A long hood covers the air tank behind a robot's turning column. It has to come off to the rear with the column standing.

From the column's axis, x to the rear, heights above the floor:
- Deck top at 304 as far as x 570; from there it curves down, to 288 at x 684. The hood's foot stays level at 311, on a rubber strip that is 7 mm high on the flat and follows the deck down, to 23 mm at the rear. Another strip of 7 mm, centred on x 22, goes between it and the front hood.
- Tank: 140 across, from x 170 to 600, top at 434.
- Column: turning parts within a radius of 90; above them a collar 204 across, with its underside at 465.
- Fixing points on each side, at height 330 and 166 from the middle: M4 at x 90 and 460, a 2.9 mm tapping screw at x 608.
- The deck ends at x 690.

Indoors, painted. Quantity: 10 a year, without steel moulds.

This is a box about 660 mm long, open below and in front: a plain job for vacuum forming in ABS. With 50 mm to spare all round in the frame, the sheet stretches to about 1.7 times its area. A 3 mm sheet would thin to 1.8 mm on average, so it starts at 5 mm to leave about the 3 mm drawn.

The sides lean in by 6° and the rear by 12°, so it lifts off its tool. Rear corners of 62 mm and top edges of 36 mm keep the sheet from thinning too far where it stretches most. The top stretches least and may keep nearly 5 mm, so the tool is made lower there to hold the outside at 462. That leaves at least 23 mm between its inside and the tank.

A router then cuts the front edge at x 25.5 and an arc of 100 mm radius round the column, 10 mm clear of what turns. The edge lies behind the column's axis, so the arc is widest at its mouth and the hood draws straight back. A shallow seat, 1 mm deep and 236 mm across, widens the gap under the collar from 3 to 4 mm.

Three holes on each side take the screws: two of 4.5 mm and one of 3.4 mm.

The part in FreeCAD (millimetres):

```python
"""Rear hood."""

import FreeCAD as App
import Part
from FreeCAD import Vector
from math import cos, radians, sin, tan

WALL = 3
DECK_TOP = 304
HOOD_TOP, HOOD_HALF, HOOD_SEAM, HOOD_REAR = 462, 168, 22, 684
HOOD_DRAFT, HOOD_SLOPE, HOOD_EDGE, HOOD_CORNER, HOOD_HOLE, HOOD_SEAT, HOOD_SEAT_DEPTH = 6, 12, 36, 62, 100, 118, 1
TRIM = 7  # black edge strip under and between the hoods
HOOD_FOOT = DECK_TOP + TRIM
CLEAR = {3: 3.4, 4: 4.5, 5: 5.5, 6: 6.6, 8: 9, 10: 11}
PASS = 3.4


def prism(points, along):
    return Part.Face(Part.makePolygon(points + points[:1])).extrude(along)


def drill(shape, places, d, depth, above=0):
    """Plain holes, into the face at each place."""
    return shape.cut([Part.makeCylinder(d / 2, depth + above, p - out * depth, out) for p, out in places])


def hood_side(x, side):
    """A place on the hood's sloping side, where a bracket holds it, and the way out of the face."""
    y = side * (HOOD_HALF - (HOOD_SCREW - TRIM) * tan(radians(HOOD_DRAFT)))
    out = Vector(0, side * cos(radians(HOOD_DRAFT)), sin(radians(HOOD_DRAFT)))
    return Vector(x, y, DECK_TOP + HOOD_SCREW), out


HOOD_SCREW = 26
REAR_HOOD_SCREWS = [hood_side(x, side) for x in (90, 460) for side in (-1, 1)]
TAIL_LUG_X = 608
HOOD_TAIL_SCREWS = [hood_side(TAIL_LUG_X, side) for side in (-1, 1)]


def rear_hood_body(inset, below=0):
    foot, high = HOOD_FOOT - below, HOOD_TOP - inset
    front = -40
    half = [HOOD_HALF - inset / cos(radians(HOOD_DRAFT)) - (z - HOOD_FOOT) * tan(radians(HOOD_DRAFT)) for z in (foot, high)]
    hood = prism([
        Vector(front, -half[0], foot),
        Vector(front, half[0], foot),
        Vector(front, half[1], high),
        Vector(front, -half[1], high),
    ], Vector(HOOD_REAR + 100, 0, 0))

    # sloping rear
    low, top = foot - 10, high + 10
    rear = [HOOD_REAR - inset / cos(radians(HOOD_SLOPE)) - (z - HOOD_FOOT) * tan(radians(HOOD_SLOPE)) for z in (low, top)]
    y = -HOOD_HALF - 20
    hood = hood.cut(prism([
        Vector(rear[0], y, low),
        Vector(HOOD_REAR + 100, y, low),
        Vector(HOOD_REAR + 100, y, top),
        Vector(rear[1], y, top),
    ], Vector(0, -2 * y, 0))).Solids[0]

    # upright rear corners, then the top edge along the sides and the rear
    corners = [e for e in hood.Edges if e.CenterOfMass.x > HOOD_REAR / 2 + 100 and foot + 9 < e.CenterOfMass.z < high - 9]
    hood = hood.makeFillet(HOOD_CORNER - inset, corners)
    rim = [e for e in hood.Edges if abs(e.CenterOfMass.z - high) < 0.01 and e.CenterOfMass.x > front + 1]
    return hood.makeFillet(HOOD_EDGE - inset, rim)


hood = rear_hood_body(0).cut(rear_hood_body(WALL, 5))

seam = HOOD_SEAM + TRIM / 2
hood = hood.cut(Part.makeBox(100, 2 * HOOD_HALF + 40, HOOD_TOP + 20, Vector(seam - 100, -HOOD_HALF - 20, 0)))

# round opening and its seat, with the cylinders' seam lines on the open side
opening = Part.makeCylinder(HOOD_HOLE, HOOD_TOP + 10)
seat = Part.makeCylinder(HOOD_SEAT, HOOD_SEAT_DEPTH + 1, Vector(0, 0, HOOD_TOP - HOOD_SEAT_DEPTH))
for tool in (opening, seat):
    hood = hood.cut(tool.rotated(Vector(0, 0, 0), Vector(0, 0, 1), 180))

hood = drill(hood, REAR_HOOD_SCREWS, CLEAR[4], 6, 1)
hood = drill(hood, HOOD_TAIL_SCREWS, PASS, 6, 1)

result = hood
Part.show(result)
```
